- Ties the two side walls of a drawer cabinet together near the back, between one drawer and the next, so that the slides keep their working room.
- Wall faces: 752 mm apart, flat, 15 mm plywood.
- Each slide works in 12.7 to 13.2 mm; the nominal room is 13 mm a side.
- Free height between the drawer boxes: 40 mm. Free depth, front to back: 100 mm.
- Put in and released at home with hand tools, reached from above through the drawer opening. No fitting may show outside the cabinet.
- Must not turn about its own length.
- Load: light push and pull along its length as the drawers run.
- Dry room, lacquered surroundings.
- Two per cabinet, 6,000 a year.

Length is what matters here: the slides allow the walls to come 0.6 mm closer or stand 0.4 mm wider in all. Solid beech with its grain along the bar hardly changes in that direction, so a planed strip is sawn to 752 mm.

The section is 60 x 18 mm. Lying flat in the 40 mm space, it leaves 11 mm above and below. Each end has a cam fitting and an 8 mm dowel, 32 mm apart. The cam pulls the wall tight, and the dowel stops the bar from turning. Glue alone on end grain would be weak, and could not be undone.

The cam housing is 15 mm across and 13.5 mm deep, 34 mm from the end. It opens upward to the screwdriver and leaves 4.5 mm of wood beneath. At 60 mm wide, the bar keeps 6.5 mm of wood beside the housing. The long edges are rounded to 2 mm.

The model, in FreeCAD:

```python
"""Crossbar."""

import FreeCAD as App
import Part
from FreeCAD import Vector

BOARD = 18  # thickness of the bar
SEAM = 376  # middle of the bar to the face of either wall
EDGE_R = 2
CAM_D, CAM_DEPTH, CAM_REACH = 15, 13.5, 34
BOLT_BORE = 8
DOWEL_D, DOWEL_L, DOWEL_IN_FACE = 8, 30, 10
BAR_CAM, BAR_DOWEL = -16, 16
BAR_W = 60
SIDES = (-1, 1)


def edge_bores(side):
    """What the joint takes from one end of the bar: a cam housing, a bolt bore and a dowel hole."""
    inward = Vector(-side, 0, 0)
    bolt = Part.makeCylinder(BOLT_BORE / 2, CAM_REACH, Vector(side * SEAM, BAR_CAM, 0), inward)
    cam = Part.makeCylinder(
        CAM_D / 2,
        CAM_DEPTH,
        Vector(side * (SEAM - CAM_REACH), BAR_CAM, BOARD / 2 - CAM_DEPTH),
    )
    dowel = Part.makeCylinder(
        DOWEL_D / 2,
        DOWEL_L - DOWEL_IN_FACE + 1.5,
        Vector(side * SEAM, BAR_DOWEL, 0),
        inward,
    )
    return bolt.multiFuse([cam, dowel])


bar = Part.makeBox(2 * SEAM, BAR_W, BOARD, Vector(-SEAM, -BAR_W / 2, -BOARD / 2))
long_edges = [e for e in bar.Edges if abs(e.tangentAt(e.FirstParameter).x) > 0.99]
bar = bar.makeFillet(EDGE_R, long_edges)
for side in SIDES:
    bar = bar.cut(edge_bores(side))

result = bar
Part.show(result)
```
